The hollow column of a press frame is open at the front, between two side plates whose inner faces are 342 mm apart. This part closes it, keeps hands off the wiring inside and ties the plates together; it is welded in. Up to 230 mm above the deck the plates run on forward under the machine's table, and the closure stands between them; from there their front edges rise straight to 550 mm and then lean forward at 45 degrees, to meet the rear edge of the head's floor 80 mm further forward at 630 mm. Along each plate a bar, 40 mm wide and 10 high, lies on the deck and runs through under the closure. A spare cable entry of 20 mm is wanted 87 mm right of the middle, at a height of 474 mm. Yearly need: 200.

Closing an upright front and a 45 degree slope takes one sheet with one bend, so no seam is needed at the corner. DC01 folds and welds well, and 2 mm is thick enough to weld to heavier plates without burning through.

The sheet is 342 mm wide and fits between the side plates. From 230 mm up it lies 3 mm behind their front edges, and below that it runs straight on down between them, which leaves an inner corner for the weld along each side. Its upper end stops 1.3 mm short of the edge of the head's floor, a gap too narrow for a finger.

Two notches at the foot, 41 mm wide and 10.5 high, clear the bars on the deck by 1 mm. The 20 mm hole for the cable entry is cut with the outline.

The model, in CadQuery:

```python
"""Throat sheet. Closes the column's front and the bevel under the head; its origin is on the deck."""

import math

import cadquery as cq

SIDES = (-1, 1)
DECK = 590
FRAME_W, CHEEK_T = 350, 4
INSIDE = FRAME_W - 2 * CHEEK_T
HEAD_Z0 = 1220
THROAT_BEVEL = 80
THROAT_T = 2
THROAT_SET = 3
THROAT_PLUG_AT, THROAT_PLUG_HOLE = (87, 1064), 20  # a spare cable entry
FOOT_BAR = (40, 10)
FOOT_BAR_X = (INSIDE - FOOT_BAR[0]) / 2

y, top = THROAT_SET + THROAT_T / 2, HEAD_Z0 - DECK + 4
back, front = THROAT_SET + THROAT_T, THROAT_SET
bend = top - THROAT_BEVEL - 2
tip = y - THROAT_BEVEL - 2
miter = THROAT_T / 2 * math.tan(math.radians(22.5))
end = THROAT_T / 2 * math.sin(math.radians(45))

sheet = (
    cq.Workplane("YZ")
    .polyline(
        [
            (front, 0.5),
            (back, 0.5),
            (back, bend + miter),
            (tip + end, top + end),
            (tip - end, top - end),
            (front, bend - miter),
        ]
    )
    .close()
    .extrude(INSIDE / 2, both=True)
)

# the inside radius of the bend is one thickness
sheet = sheet.edges(cq.selectors.NearestToPointSelector((0, back, bend + miter))).fillet(2 * THROAT_T)
sheet = sheet.edges(cq.selectors.NearestToPointSelector((0, front, bend - miter))).fillet(THROAT_T)

foot_notches = (
    cq.Workplane("XY")
    .pushPoints([(s * FOOT_BAR_X, 0) for s in SIDES])
    .box(FOOT_BAR[0] + 2, 20, FOOT_BAR[1] + 1, centered=(True, True, False))
)
plug_hole = (
    cq.Workplane("XZ", origin=(THROAT_PLUG_AT[0], THROAT_SET, THROAT_PLUG_AT[1] - DECK))
    .circle(THROAT_PLUG_HOLE / 2)
    .extrude(-THROAT_T)
)

result = sheet.cut(foot_notches).cut(plug_hole)
```
